This plate is the foot of a table-top magnetic pendulum for children. Datum: its centre, at table level, with x toward the arm.

- The arm, 6 mm thick, stands in the plane y = 0. Its tenon fills x 24 to 30 and its heel x 36.5 to 43.5; both reach down to 0.2 mm above the table. Its seats, x 22.5 to 24 and 30 to 31.5, rest 6 mm above the table. It is fixed for good.
- A 25 N tug pulls straight down at x = 0, 121 mm up.
- Two ferrite discs, 25 x 3 mm, lie at y = ±16 and must not stand above the top face. A glued-on cover, a hexagon 38.5 mm from centre to corner with one corner toward +x, shuts them in.
- The stand weighs 68 g, centred up to 7 mm toward the arm, and must stay up on a 10° slope.
- Room: 50 mm each way in x, 45 in y.
- 5,000 a year.

The seats fix the thickness at 6 mm, so I use 6 mm birch plywood. The laser cuts the outline, mortise and notch; the router sinks the pockets, since a laser leaves no flat floor.

A hexagon with a corner toward the arm reaches 43 mm where the heel needs it, but is only 78 mm across flats. Its nearest edge is 39 mm from the centre. Even with all the mass 121 mm up, it tips at 32/121, or 15°.

The mortise is 6.2 mm square, and the notch starts at x = 36.3 and is also 6.2 mm wide. That leaves 0.1 mm at each cheek for epoxy. The tug's 560 N mm about the front seat puts 32 N on the heel, or 0.5 MPa on its glued cheeks.

The pockets are 25.6 mm wide and 3.2 mm deep. Each disc has room for glue and lies 0.2 mm below the face, with 2.8 mm of wood beneath it.

The model, in CadQuery:

```python
"""Base."""

import cadquery as cq

PLY = 6  # set to the measured sheet, from which base and arm are cut side by side
HEX_R, HEX_CORNER_R = 45, 5  # centre to corner, and the corner's radius
SLOT_PLAY = 0.2  # room for the epoxy that fills mortise and notch round the arm's foot
TIP_R = 0.5  # on the small corners of the wooden pieces
DISC_D, DISC_T = 25, 3  # stock ferrite disc
DISC_COUNT, DISC_ORBIT, DISC_START = 2, 16, 90
POCKET_D, POCKET_DEPTH = DISC_D + 0.6, DISC_T + 0.2  # with room for glue
FOOT_FRONT = 22.5
HEEL_FRONT = 36.5
TENON_W, SEAT_W = 6, 1.5  # narrower than the heel, so the arm goes in one way only; a seat on each side
LEG_W = TENON_W + 2 * SEAT_W
TENON_X = FOOT_FRONT + LEG_W / 2

base = cq.Workplane("XY").polygon(6, 2 * HEX_R).extrude(PLY).edges("|Z").fillet(HEX_CORNER_R)

# Mortise, with a glue line all round the tenon, and open notch for the heel
mortise = cq.Workplane("XY").center(TENON_X, 0).rect(TENON_W + SLOT_PLAY, PLY + SLOT_PLAY).extrude(PLY)
notch = (
    cq.Workplane("XY")
    .box(HEX_R, PLY + SLOT_PLAY, PLY, centered=(False, True, False))
    .translate((HEEL_FRONT - SLOT_PLAY, 0, 0))
)
base = base.cut(mortise).cut(notch)
base = base.edges("|Z").edges(">X").fillet(TIP_R)

# Magnet pockets
pockets = (
    cq.Workplane("XY", origin=(0, 0, PLY))
    .polarArray(DISC_ORBIT, DISC_START, 360, DISC_COUNT)
    .circle(POCKET_D / 2)
    .extrude(-POCKET_DEPTH)
)
base = base.cut(pockets)

result = base
```
